This piece carries one end of an indoor robot on two swivel castors and closes the end of its battery bay. We need 200 a year. Measure from the robot's middle, y toward this end, heights from the floor.

- Castor plates: 60 square, at x ±135, y 222, top at 100; M6 on a 48 square. Each pushes up with 270 N as far out as y 244, or with 350 N at y 200.
- Battery bay: ends at y 133. Its 3 mm side plates, at x ±74.5, have 16 mm tabs at height 68.
- Two 3 mm plates stand on top at x ±143, with 16 mm tabs at y 222.
- Upright M6 rod: x 0, y 152.
- Scanner unit: 114 wide over its screws, back at y 165, drops out downward; M5 at x ±72, y 188 and 208.
- Skirt: M5 at x ±174.5, y 179 and 201. Its lip, 368 by 544 inside with 60 corners, passes upward.
- Drive guides: bolted up against height 37; M5 at x ±151 and ±171, y 150.5.

Three levels have to be joined: the castors at 100, the bay's end wall, and the drive guides at 37. One sheet of 3 mm S235 does it with two bends, and the laser places every hole before bending.

The seat runs out to y 258. A gap 120 wide from y 163 lets the scanner drop out, with 3 mm to spare on each side. That leaves 122 mm of seat for each castor. At the gap's root 270 N act on 81 mm, so 22 N m on 188 mm³ gives 116 MPa, even without help from the plates welded on top.

The outline is 364 wide with 58 corners, so the skirt's lip passes with at least 2 mm of air. Below, only two ledges remain, from x 140 to 182, where the guides bolt on. Slots 0.2 mm larger than the tabs locate the neighbours for welding. The screw holes are sized for pressed-in nuts, since nobody can hold a nut once the frame is closed.

The part in build123d (millimetres):

```python
"""Castor bridge. A bulkhead that closes the battery bay, bent over into a seat for two castors, the scanner, a tie rod and the skirt. z = 0 is the seat's underside."""

import math
from build123d import *

LENGTH, WIDTH, CORNER = 600, 424, 88
LIP = 28
FRAME_T, FRAME_R = 3.04, 3.5
CLINCH = {3: (4.2, 6.3, 1.5), 4: (5.4, 7.9, 2), 5: (6.4, 8.7, 2), 6: (8.7, 11, 4)}  # hole, body, height
CASTOR_X, CASTOR_Y = 135, 222
CASTOR_H = 100
CASTOR_HOLES = 48
BAY_X = 76
BAY_Y = 133
BRIDGE_IN, BRIDGE_Y, BRIDGE_LOW = LIP + 2, 258, 45  # the skirt's lip passes the frame
BRIDGE_X = WIDTH / 2 - BRIDGE_IN
LEDGE_X, LEDGE_Y, LEDGE_Z = 140, 158.5, 37  # a ledge at each lower corner of a bulkhead takes a guide foot
BRIDGE_GAP = (60, 163, 6)  # the scanner drops out between the castor seats: half width, start, corner radius
TAB_L = 16
TAB_PLAY = 0.2
TRAY_TAB_Z, STRINGER_TAB = 68, 222
STRINGER_X = 143
POST_Y = 110
SKIRT_SCREW_X = 174.5
SKIRT_BRACKET_Y = 190
SKIRT_SCREWS = 22
SLIDE_X = 161
SLIDE_Y = POST_Y
FOOT_SCREWS = 20
FOOT_SCREW_Y = 150.5
ROD_Y = 152
SCANNER_SCREWS = (198, 128, 152)
CHEEK_FEET = (72, 20)
SIDES = (-1, 1)  # signs of x and y about the robot's middle


def plan(inset=0):
    """The body's outline from above, set in by inset."""
    with BuildSketch() as outline:
        RectangleRounded(WIDTH - 2 * inset, LENGTH - 2 * inset, CORNER - inset)
    return outline.sketch


def bent(points, thickness, radius):
    """The section of a bent sheet whose middle runs through the points."""
    with BuildSketch() as cut:
        with BuildLine():
            FilletPolyline(*points, radius=radius + thickness / 2)
        trace(line_width=thickness)
    return cut.sketch


def four(x, y, about=(0, 0)):
    return [(about[0] + sx * x, about[1] + sy * y) for sy in SIDES for sx in SIDES]


def front(points):
    return [p for p in points if p[1] > 0]


CASTORS = four(CASTOR_X, CASTOR_Y)
CASTOR_SCREWS = [p for c in CASTORS for p in four(CASTOR_HOLES / 2, CASTOR_HOLES / 2, c)]
SKIRT_HOLES = [(x, y + e * SKIRT_SCREWS / 2) for x, y in four(SKIRT_SCREW_X, SKIRT_BRACKET_Y) for e in SIDES]
CHEEK_HOLES = [(x, y + e * CHEEK_FEET[1] / 2) for x, y in four(CHEEK_FEET[0], SCANNER_SCREWS[0]) for e in SIDES]
SLIDES = [(s * SLIDE_X, e * SLIDE_Y) for s in SIDES for e in SIDES]  # the left drive's two, then the right one's
FOOT_HOLES = [(x + s * FOOT_SCREWS / 2, math.copysign(FOOT_SCREW_Y, y)) for x, y in SLIDES for s in SIDES]
SEAT_NUTS = SKIRT_HOLES + CHEEK_HOLES
RODS = [(0, e * ROD_Y) for e in SIDES]

y, ledge = BAY_Y + FRAME_T / 2, LEDGE_Z + FRAME_T / 2 - CASTOR_H
with BuildPart() as sheet:
    extrude(Plane.YZ * bent([(LEDGE_Y, ledge), (y, ledge), (y, FRAME_T / 2), (BRIDGE_Y, FRAME_T / 2)], FRAME_T, FRAME_R), amount=BRIDGE_X, both=True)
    extrude(plan(BRIDGE_IN), amount=CASTOR_H, both=True, mode=Mode.INTERSECT)
    with BuildSketch(Plane.XZ):
        with Locations((0, -CASTOR_H)):
            Rectangle(2 * LEDGE_X, 2 * BRIDGE_LOW)
        with Locations(*[(s * (BAY_X - FRAME_T / 2), TRAY_TAB_Z - CASTOR_H) for s in SIDES]):
            Rectangle(FRAME_T + TAB_PLAY, TAB_L + TAB_PLAY)
    extrude(amount=LEDGE_Y, both=True, mode=Mode.SUBTRACT)
    with BuildSketch():
        with Locations((0, BRIDGE_Y)):
            RectangleRounded(2 * BRIDGE_GAP[0], 2 * (BRIDGE_Y - BRIDGE_GAP[1]), BRIDGE_GAP[2])
        with Locations(*front(four(STRINGER_X, STRINGER_TAB))):
            Rectangle(FRAME_T + TAB_PLAY, TAB_L + TAB_PLAY)
    extrude(amount=FRAME_T, mode=Mode.SUBTRACT)
    for holes, z, thread in ((RODS + CASTOR_SCREWS, 0, 6), (SEAT_NUTS, 0, 5), (FOOT_HOLES, ledge, 5)):
        with Locations(*[(*place, z) for place in front(holes)]):
            Hole(CLINCH[thread][0] / 2, 2 * FRAME_T)

result = sheet.part
```
